In each pole of a transformer's terminals, this conductor joins a spring-clamped field wire to a winding's lead. Datum: the top of the face that the field wire lies on; y points from that face to the wire.

- Field wires up to 4 mm², from above. A steel spring hooks over the top and presses the wire on at z = −1.35. Its window is 3.5 mm wide and leaves 1.6 mm for the conductor's thickness.
- Winding leads from below, centred at y = 5.4, between z −22 and −28: two 1.8 mm wires one above the other, or one 0.85 mm wire twisted double. They must stay put while they are soldered.
- A plastic housing, 6.2 mm wide inside, has a ledge facing down at about z = −13 to hold the conductor.
- 16.6 A continuous; 60 N upward pull on the wire, which friction alone will not hold.
- 120,000 a year.

Every joint adds resistance and labour, so one strip runs from clamp to solder. It is copper ETP, 1.21 mm thick, cut and bent in a progressive die and then tinned for soldering and contact.

The top is a tongue 3.2 mm wide, which passes through the spring's window. Below it the strip widens to 5.9 mm to fill the housing. A Z-step of 6 mm brings the lower end in line with the leads. The step also hooks under the housing's ledge, so a pull on the wire ends there and not in the solder.

The lower end is a fork with a slot 5.5 mm deep and a flared mouth. The first 4.2 mm of the slot is 1.7 mm wide. It grips 1.8 mm wires by a slight interference and has room for two, which take 3.6 mm. The 0.85 mm wire twisted double is at most 1.7 mm across, so this width has no interference to hold it. For that wire the last 1.3 mm of the slot narrows to 1.2 mm. With one turn in 6 mm, the double turns 73° within the strip's thickness, so however it lies it is at least 0.85 × (1 + sin 36°) = 1.35 mm across and is gripped by 0.15 mm or more. A twist of one turn in 6 mm or closer is asked of the primary winding's designer.

Two grooves, 0.2 mm deep, are coined in the contact face to key the wire; whether they hold 60 N needs a pull test. At a groove 3.57 mm² remains, so 16.6 A gives 4.65 A/mm².

The model, in build123d:

```python
"""Current bar. One strip from the tongue in the spring's window to the fork in which the winding's lead is soldered.
The brief's datum, the top of the wire's face, is at y = 10.155, z = 30.85 here."""

from build123d import *

TERM_D = 20.8
CEILING = 31
STOP_Y = 16.2
SEAT_PLAY = 0.05
HEAD_PLAY = 0.15
BAR_T, BAR_R, BAR_W, BAR_Y, BAR_SHOULDER, TONGUE_W, JOG_Z = 1.21, 1, 5.9, 9.55, 26, 3.2, 17
BAR_FACE = BAR_Y + BAR_T / 2
TAG_Y = STOP_Y - SEAT_PLAY - BAR_T / 2
TAG_W, TAG_Z, TAG_TOP = 5.1, 3, 12
FORK_W, FORK_L, FORK_MOUTH = 1.7, 5.5, 0.5  # grips two 1.8 wires
NIP_W, NIP_L = 1.2, 1.3  # the slot's narrow end, which grips a 0.85 wire twisted double
GROOVES, GROOVE_L, GROOVE_W, GROOVE_D = (28.3, 25.9), 1.5, 0.5, 0.2


def both_sides(half):
    """A closed outline from its right half."""
    return [*half, *[(-x, y) for x, y in reversed(half)]]


def formed(points, thickness, radius):
    """The section of a strip that is bent along these points of its middle line."""
    with BuildSketch(mode=Mode.PRIVATE) as section:
        with BuildLine():
            FilletPolyline(*points, radius=radius + thickness / 2)
        trace(line_width=thickness)
    return section.sketch


def bar_line():
    return [(BAR_Y, CEILING - HEAD_PLAY), (BAR_Y, JOG_Z), (TAG_Y, JOG_Z), (TAG_Y, TAG_Z)]


gap = FORK_W / 2
with BuildPart() as bar:
    with BuildSketch(Plane.YZ):
        add(formed(bar_line(), BAR_T, BAR_R))
    extrude(amount=BAR_W / 2, both=True)
    with BuildSketch(Plane.XZ):
        Polygon(*both_sides([(gap, TAG_Z + 2 * FORK_MOUTH), (gap + FORK_MOUTH, TAG_Z), (TAG_W / 2, TAG_Z), (TAG_W / 2, TAG_TOP - BAR_T), (BAR_W / 2, TAG_TOP),
                             (BAR_W / 2, BAR_SHOULDER), (TONGUE_W / 2, BAR_SHOULDER), (TONGUE_W / 2, CEILING)]), align=None)
        with Locations((0, TAG_Z)):
            SlotOverall(2 * (FORK_L - NIP_L), FORK_W, rotation=90, mode=Mode.SUBTRACT)
            SlotOverall(2 * FORK_L, NIP_W, rotation=90, mode=Mode.SUBTRACT)
    extrude(amount=TERM_D, both=True, mode=Mode.INTERSECT)
    with BuildSketch(Plane.XZ.offset(-BAR_FACE)), Locations(*[(0, z) for z in GROOVES]):  # coined, to key the wire
        Rectangle(GROOVE_L, GROOVE_W)
    extrude(amount=GROOVE_D, mode=Mode.SUBTRACT)

result = bar.part
```
